- Closes the bottom of a lantern's sheet-steel body, and carries its glass.
- Datum: the middle of the body's rear edge. The body is open behind; inside it is 148.96 mm wide and 116.48 mm deep, with a 1.52 mm inside radius at its two front corners.
- Three panes stand on it along front and sides, 1 kg together.
- Each pane is held by an angle strip with two M3 screws from above, 50 mm apart and 20.5 mm in from the wall. The side pairs are centred 67 mm forward of the datum. The strips' feet reach 26.5 mm in from the walls.
- A scroll of 4.8 mm plate hangs from its rear edge.
- Rain that gets in must run out, and cooling air must enter: 150 mm2 or more.
- Outdoors, damp. 600 a year.

Six screws go in from above with no room for nuts below, where they would show. So the plate has to hold the threads: at 3.04 mm it gives six turns of M3. They are drilled and tapped after laser cutting, because a burnt hole is too hard and rough to tap well.

Mild steel lets it be welded into the body, and the scroll to it. It fills the body's inside, 148.96 x 116.48 mm. Its front corners are rounded to 2 mm so that they clear the 1.52 mm radius of the body's folds.

Four 8 mm holes drain it and let air in. Together they are 201 mm2 against the 150 asked. They lie in a row 82 mm forward of the rear edge, which puts them 4 mm behind the front strip's foot and 5 mm inside the side strips' feet, so no strip covers them.

It is zinc plated and powder coated together with the body.

The part in CadQuery (millimetres):

```python
"""Floor. Flush with the cage's bottom: both stand on the welding table."""

import cadquery as cq

SHEET = 1.52
PLATE = 3.04
CAGE_W = 152
CAGE_D = 118
DRAIN_D, DRAIN_X, DRAIN_Y = 8, (-39, -13, 13, 39), -82  # drains, which also let air in
INSIDE_W, INSIDE_D = CAGE_W - 2 * SHEET, CAGE_D - SHEET
GLASS_T = 3
CHANNEL_WALL = 1.5
SQUEEZE = 0.5
CHANNEL_W = GLASS_T + 2 * CHANNEL_WALL
RETAINER_PITCH, RETAINER_HOLE_Y = 50, 15
RETAINER_IN = CHANNEL_W - SQUEEZE
SIDE_RETAINER_L = 87
SIDE_PANE_Y = -INSIDE_D + CHANNEL_W + SIDE_RETAINER_L / 2  # middle of the side strips, which start just behind the front pane's channel
TAP_IN = RETAINER_IN + RETAINER_HOLE_Y
RETAINER_TAPS = [
    *((s * RETAINER_PITCH / 2, -INSIDE_D + TAP_IN) for s in (-1, 1)),
    *(
        (side * (INSIDE_W / 2 - TAP_IN), SIDE_PANE_Y + s * RETAINER_PITCH / 2)
        for side in (-1, 1)
        for s in (-1, 1)
    ),
]

floor = (
    cq.Workplane("XY")
    .box(INSIDE_W, INSIDE_D, PLATE, centered=(True, False, False))
    .translate((0, -INSIDE_D, 0))
    .edges("|Z and <Y")
    .fillet(SHEET + 0.5)
    .faces(">Z")
    .workplane(origin=(0, 0, PLATE))
    .pushPoints([(x, DRAIN_Y) for x in DRAIN_X])
    .hole(DRAIN_D)
    .faces(">Z")
    .workplane(origin=(0, 0, PLATE))
    .pushPoints(RETAINER_TAPS)
    .hole(3)  # M3
)

result = floor
```
